Two receptacles and a spare port have to sit on top of a motor, over a 34 x 90 mm cable opening in a flat 126 mm wide. Design the plate that carries them. Datum: the opening's middle, x along the motor, y across.

The housing ends at x = 26 and has four M4 threads on a 42 x 106 mm rectangle; a 1 mm gasket lies between. Power receptacle at y = 22: 40 mm square flange, four M4 x 10 screws on a 32 mm square through 4 mm of flange, 28 mm bore, O-ring 31 x 2. Signal receptacle at y = -15 and spare port at y = -42: 26 mm square flanges, M3 on a 19.8 mm square, 16 mm bore, O-ring 18 x 1.5.

Customers pull on the cables, and the motor is hosed down. 400 a year.

Water is the main concern. The flange screws lie outside their O-rings, so a thread right through the plate would be a leak. All twelve are therefore blind. The M4 threads are 7.1 mm deep and their drill reaches 9.8 mm, which sets the plate's thickness at 11 mm. That also makes it stiff against pulled cables.

The plate is 52 x 122 mm. It ends flush with the housing and gives the gasket a land of 9 mm along the motor and 16 mm across. The spare port's bore reaches 5 mm past the end of the opening, which leaves 11 mm of land there, still more than the 9 mm along the sides. Ports of 28 and 16 mm match the receptacles' bores. Each has a recess for its O-ring, 1.6 and 1.2 mm deep, which squeezes the ring by a fifth while the flange sits metal to metal.

It is milled from 6061 flat bar: at this quantity one set-up from above does all holes and recesses, and no tool has to be paid for.

The model, in build123d:

```python
"""Connector plate, with z = 0 in its underside and z up: what drill() calls the rear is the plate's top."""

import math
from typing import NamedTuple
from build123d import *

class Holes(NamedTuple):
    """Equal holes in one face. depth: of the thread, the reamed seat or the plain hole."""
    at: list
    d: float
    depth: float
    kind: str = "plain"  # plain, ream or tap
    through: bool = False
    recess: tuple = (0, 0)  # counterbore: diameter, depth
    fine: float = 0  # pitch of a fine thread

    @property
    def pitch(self):
        return self.fine or PITCH[self.d]

    @property
    def drill(self):
        return {"plain": lambda: self.d, "ream": lambda: round(self.d - 0.2, 1), "tap": lambda: round(self.d - self.pitch + 0.01, 1)}[self.kind]()

    @property
    def drilled(self):
        return self.depth + (0 if self.through or self.kind == "plain" else 1 if self.kind == "ream" else 3 * self.pitch)


def square_of(x, y, centre=(0, 0)):
    return [(centre[0] + a * x / 2, centre[1] + b * y / 2) for a, b in ((1, 1), (-1, 1), (-1, -1), (1, -1))]


EDGE, MOUTH = 0.5, 0.3  # chamfers of outlines and of holes
DRILL_POINT = 140
PITCH = {3: 0.5, 4: 0.7, 5: 0.8, 6: 1, 8: 1.25, 10: 1.5, 12: 1.75, 16: 2}
PLATE_SIZE = (52, 122, 11)
PLATE_R = 3
POWER_AT = (0, 22)
FEEDBACK_AT = (0, -15)
BLANK_AT = (0, -42)
POWER_FLANGE, FEEDBACK_FLANGE = (40, 4, 32, 4.5), (26, 3, 19.8, 3.4)  # M40 and M23 panel flanges: width, thickness, hole square, hole
POWER_PORT, SMALL_PORTS = Holes([POWER_AT], 28, PLATE_SIZE[2], through=True, recess=(35, 1.6)), Holes([FEEDBACK_AT, BLANK_AT], 16, PLATE_SIZE[2], through=True, recess=(21, 1.2))
PLATE_SCREW_HOLES = Holes(square_of(42, 106), 4.5, PLATE_SIZE[2], through=True)
POWER_THREADS = Holes(square_of(POWER_FLANGE[2], POWER_FLANGE[2], POWER_AT), 4, 7.1, "tap")  # blind, since they lie outside the O-ring
SMALL_THREADS = Holes([p for at in SMALL_PORTS.at for p in square_of(FEEDBACK_FLANGE[2], FEEDBACK_FLANGE[2], at)], 3, 7, "tap")


def hole_cutter(holes, drilled=None):
    """One hole from z = 0 downward: counterbore, lead-in, seat or thread, and the drill's point."""
    wide, deep = holes.recess
    corners = [(wide, 0), (wide, -deep)] if wide else []
    corners += [(holes.d, -deep)] if wide or holes.kind == "plain" else [(holes.d + 2 * MOUTH, 0), (holes.d, -MOUTH)]
    corners += [(holes.d, -holes.depth)]
    if not holes.through:
        end = drilled or holes.drilled
        if holes.kind != "plain":
            corners += [(holes.drill, -holes.depth), (holes.drill, -end)]
        corners += [(0, -end - holes.drill / 2 / math.tan(math.radians(DRILL_POINT / 2)))]
    with BuildPart() as cutter:
        with BuildSketch(Plane.XZ):
            with BuildLine():
                Polyline((0, 0), *[(d / 2, z) for d, z in corners], *([(0, -holes.depth)] if holes.through else []), close=True)
            make_face()
        revolve(axis=Axis.Z)
    return cutter.part


def drill(holes, side, level, drilled=None):
    """Holes in the face at level that looks to the front or rear (at: x, y), the top (x, z) or the far side (y, z); or round the axis (angle, z)."""
    places = {"rear": lambda a, b: Location((a, b, level)), "front": lambda a, b: Location((a, b, level), (180, 0, 0)),
              "top": lambda a, b: Location((a, level, b), (-90, 0, 0)), "far": lambda a, b: Location((level, a, b), (0, 90, 0)),
              "round": lambda a, b: Rot(0, 0, a) * Location((level, 0, b), (0, 90, 0))}
    cutter = hole_cutter(holes, drilled)
    add([places[side](*p) * cutter for p in holes.at], mode=Mode.SUBTRACT)


with BuildPart() as piece:
    with BuildSketch():
        RectangleRounded(*PLATE_SIZE[:2], PLATE_R)
    extrude(amount=PLATE_SIZE[2])
    chamfer(piece.edges().group_by(Axis.Z)[-1], EDGE)
    for holes in (POWER_PORT, SMALL_PORTS, PLATE_SCREW_HOLES, POWER_THREADS, SMALL_THREADS):
        drill(holes, "rear", PLATE_SIZE[2])

result = piece.part
```
